- Spaces a vacuum collar below a spindle's bearing housing and keeps it coaxial, since the collar holds the shaft seal. The spindle's belt pulley turns inside.
- Datum: the collar's top face, on the spindle axis; z up.
- Collar: 88 across, with a spigot of 59.96 that rises 3. M5 threads at (38, 0), (0, 38) and (-38, 0).
- Drive plate: underside at z = 31. The housing's pilot, also 59.96, comes 5 below it. The M5 screws come down through plate and part.
- Pulley: flanges 53 across, z = 5 to 25. Its belt leaves toward -y, 50 wide over both strands.
- The belt must be changeable without pulling the spindle: part and collar drop away downward.
- Carries only the collar and a tube. Dry space, up to 6000 rpm.
- Yearly need: 40.

Coaxiality is the real task, because a seal that runs off centre leaks. One straight 60 bore takes the housing's pilot at the top and the collar's spigot at the bottom, each with 0.04 of play. Turning it in one holding from 6061 tube makes both fits the same surface. The bore also clears the pulley's flanges by 3.5.

The ring is 88 across, flush with the collar, and 31 high. Three 5.5 holes on a radius of 38 let the long screws pass, with 3.2 of wall outside them.

Toward -y I mill a window 56 wide, which leaves about 3 beside each strand of the belt. It runs the full height, so the ring is open on that side. When the screws are drawn it slides down past the belt, and the belt can come off the pulley.

CAD program (build123d, mm):

```python
"""Pulley case. Centres the vacuum collar on the housing's pilot. Both drop to the base when their three screws are drawn, and leave the belt free."""

from build123d import *

CLEAR = {2.5: 2.9, 3: 3.4, 4: 4.5, 5: 5.5, 6: 6.6, 8: 9}
PLATE_Z = 123
HOUSING_D = 60
COLLAR_D = 88
COLLAR_TOP = 92
COLLAR_SCREWS = [(38, 0), (0, 38), (-38, 0)]
BELT_WINDOW_W = 56
UP = (Align.CENTER, Align.CENTER, Align.MIN)
DOWN = (Align.CENTER, Align.CENTER, Align.MAX)
PX = (1, 0, 0)
PY = (0, 1, 0)
PZ = (0, 0, 1)
NZ = (0, 0, -1)
CUT = Mode.SUBTRACT


def at(x, y, z, way=PZ, x_dir=None):
    """A place whose z axis points along way."""
    return Plane((x, y, z), x_dir=x_dir or (PY if way[0] else PX), z_dir=way).location


def outline(points, plane=Plane.XY):
    """A closed outline; a third number rounds that corner."""
    with BuildSketch(plane) as sketch:
        Polygon(*[p[:2] for p in points], align=None)
        for x, y, radius in (p for p in points if len(p) > 2):
            fillet(sketch.vertices().sort_by_distance((x, y, 0))[0], radius)
    return sketch.sketch


def drill(places, d, depth):
    """Holes that go in at each place, against its z axis."""
    with Locations(*places):
        Cylinder(d / 2, depth, align=DOWN, mode=CUT)


def level(points, z, way=PZ):
    return [at(x, y, z, way) for x, y in points]


def slab(x0, x1, y0, y1, z0, z1, radius=0, mode=Mode.ADD):
    """A block between those faces, with its upright edges rounded."""
    corners = [(x0, y0), (x1, y0), (x1, y1), (x0, y1)]
    extrude(outline([(*c, radius) if radius else c for c in corners], Plane.XY.offset(z0)), z1 - z0, dir=PZ, mode=mode)


with BuildPart() as part:
    Cylinder(COLLAR_D / 2, PLATE_Z - COLLAR_TOP, align=UP)
    Hole(HOUSING_D / 2)
    slab(-BELT_WINDOW_W / 2, BELT_WINDOW_W / 2, -COLLAR_D, 0, 0, PLATE_Z - COLLAR_TOP, mode=CUT)  # the belt leaves here
    drill(level(COLLAR_SCREWS, 0, NZ), CLEAR[5], PLATE_Z - COLLAR_TOP)

result = part.part
```
